Design the post that holds a wearer's back support on a walking exoskeleton. Measure rearward from the support's rear face, and up from the axis of the width spindle.

- Back shell: M5 screws from the front at heights 0, 55 and 115 mm. Chest belt: the same at 177 and 203 mm. They reach up to 12 mm in.
- Two cleats, 42 mm high, hold the post between them with M8 bolts at 190 and 220 mm, height 0. The post alone sets their gap.
- In that gap turns a thumb wheel, 56 mm across and 11.2 mm thick, centred at 264 mm. It must never be pinched.
- Motion sensor on one side: two M3 screws 36 mm apart, centred at 78 mm, height 18 mm.
- Load: a leaning trunk, 200 N forward or back at height 190 mm.

Sixty a year.

The gap for the wheel sets the thickness. Plate of 12 mm leaves 0.8 mm of play on an 11.2 mm wheel, enough to cover the plate's rolling tolerance without milling the faces. The same 12 mm takes M5 threads in its front edge with 3.5 mm of wall on each side.

So it is a flat L, laser-cut from 6061-T6 and then drilled and tapped. The arm is 50 mm high and ends at 233 mm, 3 mm short of the wheel. The upright is 26 mm deep and rises to 220 mm, above the last belt screw. At the screw hole at 55 mm, 200 N x 135 mm = 27 N·m gives about 30 MPa.

A 25 mm radius eases the inner corner. A 140 x 18 mm slot takes some 80 g out of the arm and leaves 16 mm above and below. The M5 threads are 14 mm deep.

The part in CadQuery (millimetres):

```python
"""Back post. X runs rearward and Y up; the support's rear face lies at X = 142, the spindle's axis at Y = 1025, and the middle of the plate at Z = 0."""

import cadquery as cq

PORTAL_Y = 620
COLUMN_D = 40
PORTAL_FACE = PORTAL_Y - COLUMN_D / 2
ROD_PAD_T = 8
SK25 = dict(d=25, h=35, w=70, t=24, base=12, tower=38, top=60, pitch=56)
SK20 = dict(d=20, h=31, w=60, t=20, base=10, tower=30, top=51, pitch=42)
SC25_H = 26
ROD_Y = PORTAL_FACE - ROD_PAD_T - SK25["h"]
CARRIAGE_T = 10
CARRIAGE_BACK = ROD_Y - SC25_H
CARRIAGE_FACE = CARRIAGE_BACK - CARRIAGE_T
SWAY_Y = CARRIAGE_FACE - SK20["h"]
FLOAT_Y = SWAY_Y - 51
PELVIS_Z = 1025
PELVIS_D = 44
PELVIS_FACE = FLOAT_Y - PELVIS_D / 2
ARM_FLANGE = 22
SPINDLE_Y = PELVIS_FACE - ARM_FLANGE / 2
THUMB_D = 56
LOOP_R = 121
LOOP_Y = 4
BELT_T = 3
FOAM_T = 10
SHELL_T = 4
CHEST_Z = 1215
BELT_SCREW_ZS = (-13, 13)
BACK_Y = LOOP_Y + LOOP_R + FOAM_T + BELT_T  # front of the back shell
BACK_SCREW_ZS = (1025, 1080, 1140)
BACK_POST_T, BACK_POST_H, BACK_POST_W, BACK_POST_TOP = 12, 50, 26, 1245
BACK_POST_END = SPINDLE_Y - THUMB_D / 2 - 3
CLEAT_BOLT_YS = (332, 362)
IMU_AT, IMU_PITCH = (220, PELVIS_Z + 18), 36
PITCH = {3: 0.5, 4: 0.7, 5: 0.8, 6: 1, 8: 1.25, 10: 1.5, 12: 1.75}
CORE = {3: 2.5, 4: 3.3, 5: 4.2, 6: 5, 8: 6.8, 10: 8.5, 12: 10.2}

CHEST_SCREW_ZS = [CHEST_Z + z for z in BELT_SCREW_ZS]
CLEAT_HOLE = 8.2

front, low, high = BACK_Y + SHELL_T, PELVIS_Z - BACK_POST_H / 2, PELVIS_Z + BACK_POST_H / 2

# corners (u, v, radius)
corners = [
    (front, low, 10),
    (BACK_POST_END, low, 4),
    (BACK_POST_END, high, 4),
    (front + BACK_POST_W, high, 25),
    (front + BACK_POST_W, BACK_POST_TOP, 12),
    (front, BACK_POST_TOP, 0),
]
part = (
    cq.Workplane("XY")
    .polyline([(u, v) for u, v, r in corners])
    .close()
    .extrude(BACK_POST_T / 2, both=True)
)
for u, v, r in corners:
    if r:
        part = part.edges(cq.selectors.NearestToPointSelector((u, v, 0))).fillet(r)

part = (
    part.faces(">Z")
    .workplane(origin=(0, 0, 0))
    .pushPoints([((front + CLEAT_BOLT_YS[0]) / 2 + 8, PELVIS_Z)])
    .slot2D(140, 18)
    .cutBlind(-BACK_POST_T)
    .pushPoints([(y, PELVIS_Z) for y in CLEAT_BOLT_YS])
    .hole(CLEAT_HOLE)
    .pushPoints([(IMU_AT[0] + k * IMU_PITCH / 2, IMU_AT[1]) for k in (-1, 1)])
    .hole(3)
)

screws = [(z, 0) for z in (*BACK_SCREW_ZS, *CHEST_SCREW_ZS)]
part = (
    part.copyWorkplane(cq.Workplane("YZ", origin=(front, 0, 0)))
    .pushPoints(screws)
    .circle(5 / 2)
    .cutBlind(14)
    .pushPoints(screws)
    .circle(CORE[5] / 2)
    .cutBlind(14 + 2 * PITCH[5])
)

result = part
```
